Please design the shaft of a drone's propeller motor. It carries thrust and keeps the rotor true; the torque bypasses it. Heights z are from the lower bearing's lower face.

Two 6004 bearings, 20 mm bore, sit at z = 0 to 12 and 50 to 62. Loose spacers fill the gaps up to the rotor's bell, whose 20 mm bore runs from z = 64 to 73. Above that the bell has a recess 26.5 mm wide up to z = 76, where the propeller hub sits with a 10 mm centre bore, 8 mm deep. Below z = 0 a retaining ring, drawn up by an M8 screw, must clamp the bearings.

Thrust is 730 N either way. Bearings are changed in service. Rain reaches the top end; 160 a year.

The bearings set the diameter, and the thrust hardly loads it. Round the M8 thread 264 mm² remain, so 730 N gives 3 MPa. I choose 42CrMo4 because bearings will be pressed on and off its seats, and a thin zinc coat for the exposed end.

The journal is 20.01 mm, a light press in the bearings. Over the bell's bore it grows to 20.04 mm, so the bell is held tighter than the bearings.

A head 26 mm wide rests on the bell at z = 73 and stops it from being pulled off. It ends at z = 75.8, 0.2 mm below the propeller hub, so that the hub seats on the bell. A 9.97 mm pilot rises 3 mm into the hub's bore and centres it.

The lower end stops at z = 0.5, inside the bearing. The retaining ring then presses on the bearing and not on the shaft. The M8 thread is 20 mm deep.

The part in CadQuery (millimetres):

```python
"""Motor shaft."""

import cadquery as cq

LEAD_IN = 0.5
SHAFT_D = 20
SPACER_D = 26
SHAFT_HEAD_T = 3
SHAFT_END_Z = 0.5
PRESS = 0.04
BELL_ROOF_Z = (60.5, 64)
BELL_TOP_Z = 76
PITCH = {3: 0.5, 4: 0.7, 5: 0.8, 6: 1, 8: 1.25, 12: 1.75}
CORE = {3: 2.5, 4: 3.3, 5: 4.2, 6: 5, 8: 6.8, 12: 10.2}

JOURNAL_D = SHAFT_D + 0.01
SHAFT_SEAT_Z = BELL_TOP_Z - SHAFT_HEAD_T
THREAD_D, THREAD_DEPTH = 8, 20
PILOT_D, PILOT_H = 9.97, 3  # centres the hub
SHAFT_PROFILE = [
    (JOURNAL_D / 2 - LEAD_IN, SHAFT_END_Z), (JOURNAL_D / 2, SHAFT_END_Z + LEAD_IN), (JOURNAL_D / 2, BELL_ROOF_Z[1] - 1),
    ((SHAFT_D + PRESS) / 2, BELL_ROOF_Z[1]), ((SHAFT_D + PRESS) / 2, SHAFT_SEAT_Z), (SPACER_D / 2, SHAFT_SEAT_Z), (SPACER_D / 2, BELL_TOP_Z - 0.2),
    (PILOT_D / 2, BELL_TOP_Z - 0.2), (PILOT_D / 2, BELL_TOP_Z + PILOT_H - LEAD_IN), (PILOT_D / 2 - LEAD_IN, BELL_TOP_Z + PILOT_H)]


def make_motor_shaft():
    return (
        cq.Workplane("XZ")
        .polyline([(0, SHAFT_END_Z), *SHAFT_PROFILE, (0, BELL_TOP_Z + PILOT_H)])
        .close()
        .revolve(360, (0, 0, 0), (0, 1, 0))
        .faces("<Z")
        .workplane(origin=(0, 0, SHAFT_END_Z))
        .hole(CORE[THREAD_D], THREAD_DEPTH + 3 * PITCH[THREAD_D])
        .faces("<Z")
        .workplane(origin=(0, 0, SHAFT_END_Z))
        .hole(THREAD_D, THREAD_DEPTH)
    )


result = make_motor_shaft()
```
